This latch holds a breaker's charged closing spring until a coil or a button releases it. Datum: its 16 mm axle; rearward and up are positive. Between the axle's collar and circlip there are 8.3 mm.

- Held: a 19 mm roller at (10, −109), which tries to move down with 190 N. The roller must be free after 2 mm of latch travel.
- Coil: a striker at (97, 27) pushes down 2.3 mm.
- Button: pushes rearward at 70 above the axle.
- Return spring: 1.4 mm wire, hooked at (43, 21), pulling up until the latch rests against the raised striker.
- End stop: a plate edge at (17, 92), reached after 8°.
- Interlock: a bar, its rear face at −16.5, rises from below to −129. It must then block the latch.

The load must neither open the latch nor jam it. It has to work after years at rest. We need 1,500 a year.

The roller pulls away from the axle, so the latch is a hook under it. The hook's face stands square to the line from axle to roller: the load passes through the pivot and turns the latch neither way.

The roller sits 2 mm from the hook's tip. The coil's 2.3 mm at 97 mm become 2.3 × 119 / 97 = 2.8 mm at the hook, so 0.8 mm is left over.

The shank is 14 × 8 mm. With 190 N about 19 mm off its middle it sees only some 16 MPa. Wear decides the material, not strength: 42CrMo4, cut by laser, drilled and nitrided, with the bore ground to 16.05 mm.

One plate carries the rest. An upright tail meets the button and, 92 mm up, the end stop. A rear tail takes the striker on its top edge and has a 4 mm hole for the spring. The foot runs down to −134 with its front edge at −16, so the raised bar overlaps it by 5 mm.

CAD program (CadQuery, mm):

```python
"""Closing latch."""

from math import cos, radians, sin, sqrt
import cadquery as cq


def polar(radius, angle, centre=(0, 0)):
    return centre[0] + radius * cos(radians(angle)), centre[1] + radius * sin(radians(angle))


Z = cq.Vector(0, 0, 1)
LEFT, RIGHT = SIDES = (-1, 1)
CRANK_T = 8
ROLLER_D = 19
MAIN_SHAFT = (180, 1000)
LATCH_LEVER = 72
AXLE_BORE = 16.05
CAM_SHAFT = (150, 1072)
CHARGED = 190
LATCH_AXLE = (MAIN_SHAFT[0] - LATCH_LEVER, 1185)
CLOSING_BITE = 2
HOLDING_PIN = (32, 343)  # on the cam
BUTTON_Z = 1255
TAIL_W = 16
TAIL_TIP = 8
TAIL_TOP = 92
COIL_Y = 205
COIL_FOOT = 1219
COIL_HEIGHT = 56
COIL_YOKE_T = 4
STRIKER_HEAD = (10, 3)
STRIKER_Z = COIL_FOOT - COIL_YOKE_T
YOKE_HOOK = (138, COIL_FOOT + COIL_HEIGHT + 6)
LATCH_SPRING = 76
LATCH_HOOK = polar(LATCH_SPRING, 280, YOKE_HOOK)
FEELER_AT = (49, 85.5)
FEELER = (6, 12)
LATCH_HEEL = 1051


def plate():
    return cq.Workplane("XY", origin=(0, 0, -CRANK_T / 2))


def lever(*eyes):
    """A plate that runs on tangents from each round end (u, v, diameter) to the next."""
    section = cq.Sketch()
    for u, v, d in eyes:
        section = section.push([(u, v)]).circle(d / 2).reset()
    for first, second in zip(eyes, eyes[1:]):
        a, b = cq.Vector(*first[:2]), cq.Vector(*second[:2])
        along, taper = (b - a).normalized(), (first[2] - second[2]) / 2 / (b - a).Length
        right, left = (along * taper + Z.cross(along) * (side * sqrt(1 - taper**2)) for side in SIDES)
        start = a + right * (first[2] / 2)
        section = section.polygon(
            [start, b + right * (second[2] / 2), b + left * (second[2] / 2), a + left * (first[2] / 2), start]
        )
    return plate().placeSketch(section.clean()).extrude(CRANK_T)


def around(centre, points):
    return [(centre[0] + u, centre[1] + v) for u, v in points]


roller = cq.Vector(*polar(HOLDING_PIN[0], HOLDING_PIN[1] + CHARGED, CAM_SHAFT)) - cq.Vector(*LATCH_AXLE)
face, side = roller + roller.normalized() * (ROLLER_D / 2), Z.cross(roller.normalized())
tip, throat = ((face + side * along).toTuple()[:2] for along in (CLOSING_BITE, -13))
heel, sole = FEELER_AT[1] + FEELER[1] / 2 + 0.5 - LATCH_AXLE[0], LATCH_HEEL - LATCH_AXLE[1]

# its hook holds the cam's roller while the spring is charged
latch = (
    plate()
    .polyline([(-14, 0), (heel, sole), (tip[0] - 8, sole), tip, throat, (throat[0], -60), (14, 0)])
    .close()
    .extrude(CRANK_T)
)
for u, v, radius in ((tip[0] - 8, sole, 5), (*throat, 3), (throat[0], -60, 30)):
    latch = latch.edges(cq.selectors.NearestToPointSelector((u, v, 0))).fillet(radius)

# The upright tail for the button, and the rear one for the coil and the spring.
hook, tail = around(
    (-LATCH_AXLE[0], -LATCH_AXLE[1]),
    (LATCH_HOOK, (COIL_Y, STRIKER_Z - STRIKER_HEAD[1] - TAIL_W / 2)),
)
latch = (
    latch
    .union(lever((0, 0, TAIL_W), (0, BUTTON_Z - LATCH_AXLE[1] + 6, TAIL_W), (0, TAIL_TOP, TAIL_TIP)))
    .union(lever((0, 0, 32), (tail[0] - 25, 0, TAIL_W), (*tail, TAIL_W)))
    .union(lever((hook[0], 0, 13), (*hook, 13)))
    .cut(plate().circle(AXLE_BORE / 2).extrude(CRANK_T))
    .cut(plate().pushPoints([hook]).circle(4 / 2).extrude(CRANK_T))
)

result = latch
```
